Each foot of a router's gantry carries a belt drive that needs a cover against chips and fingers. 240 a year.

Datum: floor level at the bed's side face, in line with the column; "out" is away from the bed. A level flange, 390 mm long with 16 mm bevelled outer corners, reaches from 40 to 243 out, at 543 to 555 high. Below it stands a plate of the same length, 40 to 60 out. Both have M4 threads in their ends: at 215 out, 549 high, and at 50 out, 380 high. A guard closes the underside at 200 high.

The motor, 86 mm square, is centred 322 high and reaches 285 out; its plug stands 55 mm to one side. A separate hood over it, centred at 325 high, is fixed by M4 screws at ±75 along, ±110 up, and ±104.5 along, ±80 up. The lower ±75 pair goes on into the guard. The cover must come off without touching the motor.

A cover deep enough for the whole motor would be bulky all over. This one stops at 245 mm out, just past the flange, and has a 150 x 160 mm window for the motor, which the hood then covers. The window clears motor and plug, so the cover pulls straight off.

It is one sheet of 2 mm DC01, laser-cut. Each side is folded twice by 45°, which follows the flange's bevelled corners and leaves no sharp upright edge. The sides run back to 40 mm out, 390 mm apart inside, and two screws on each side hold them to flange and plate.

Top and bottom stay open, since flange and guard close them; that saves two folds and all corner welds.

Six of the hood's screws find clinch nuts pressed into the face, as 2 mm is thin for an M4 thread. The lower two pass through plain holes into the guard. Powder coat finishes it.

CAD program (FreeCAD, mm):

```python
"""Drive cover. Lies on its outer face, about the middle of the motor cap; y points up."""

import math
import FreeCAD as App
import Part
from FreeCAD import Vector

SEAT_BAR = 8
SEAT_RESIN = 2
SEAT_T = SEAT_BAR + SEAT_RESIN
STOUT_SHEET = 2
BLOCK_H = 30
PINION_Z = 443
MOUNT_T = 20
SIDE_PLATE = (200, 390)
MOUNT_OUT = SEAT_T + BLOCK_H + MOUNT_T
PLATE = 12
FOOT_Z = PINION_Z + SIDE_PLATE[0] / 2
FOOT_OUT = (MOUNT_OUT - MOUNT_T, 243)
COVER_Z, COVER_CORNER, COVER_WINDOW = 200, 16, (150, 160)
COVER_SCREWS = ((215, FOOT_Z + PLATE / 2), (MOUNT_OUT - MOUNT_T / 2, 380))  # out, height
MOTOR_CAP = (187, 200, 140)
MOTOR_CAP_Z = 325
HOOD_SCREWS = [(a, s * (MOTOR_CAP[1] / 2 + 10)) for a in (-75, 75) for s in (-1, 1)]
CHEEK_SCREWS = [(s * (MOTOR_CAP[0] / 2 + 11), h) for s in (-1, 1) for h in (-80, 80)]
CLEAR = {3: 3.4, 4: 4.5, 5: 5.5, 6: 6.6, 8: 9, 10: 11}
CLINCH = {3: (4.2, 6.3, 1.5), 4: (5.4, 7.9, 2)}  # hole, body, height
RIGHT, FRONT = Vector(1, 0, 0), Vector(0, 1, 0)


def trough(half, corner, bottom, top, y0, y1, radius):
    """A solid bar from y0 to y1 with a flat bottom of twice half, 45 degree corners and rounded bends."""
    side = [(half, bottom), (half + corner, bottom + corner), (half + corner, top)]
    points = [Vector(-x, y0, z) for x, z in reversed(side)] + [Vector(x, y0, z) for x, z in side]
    bar = Part.Face(Part.makePolygon(points + points[:1])).extrude(FRONT * (y1 - y0))
    bends = [e for e in bar.Edges if e.BoundBox.YLength > 1 and e.CenterOfMass.z < top - 1]
    return bar.makeFillet(radius, bends)


COVER_OUT = FOOT_OUT[1] + STOUT_SHEET
LIP_SCREWS = [point for point in HOOD_SCREWS if point[1] < 0]  # these go on into the belt guard
COVER_NUTS = [point for point in HOOD_SCREWS + CHEEK_SCREWS if point not in LIP_SCREWS]

w, c = SIDE_PLATE[1] / 2 + STOUT_SHEET - COVER_CORNER, COVER_CORNER
y0, y1 = COVER_Z - MOTOR_CAP_Z, FOOT_Z + PLATE - MOTOR_CAP_Z
top = COVER_OUT - FOOT_OUT[0]

# folded sheet, with an inside radius of its thickness
back = STOUT_SHEET * math.tan(math.radians(45) / 2)
outside = trough(w, c, 0, top, y0, y1, 2 * STOUT_SHEET)
inside = trough(w - back, c - STOUT_SHEET + back, STOUT_SHEET, top, y0, y1, STOUT_SHEET)
cover = outside.cut(inside)

# window
window = Part.makeBox(*COVER_WINDOW, STOUT_SHEET, Vector(-COVER_WINDOW[0] / 2, -COVER_WINDOW[1] / 2, 0))
window = window.makeFillet(10, [e for e in window.Edges if abs(e.Length - STOUT_SHEET) < 1e-6])

# screw holes
holes = [Part.makeCylinder(CLINCH[4][0] / 2, STOUT_SHEET, Vector(x, y, 0)) for x, y in COVER_NUTS]
holes += [Part.makeCylinder(CLEAR[4] / 2, STOUT_SHEET, Vector(x, y, 0)) for x, y in LIP_SCREWS]
for out, z in COVER_SCREWS:
    start = Vector(-w - c, z - MOTOR_CAP_Z, COVER_OUT - out)
    holes.append(Part.makeCylinder(CLEAR[4] / 2, 2 * (w + c), start, RIGHT))

result = cover.cut([window] + holes)
Part.show(result)
```
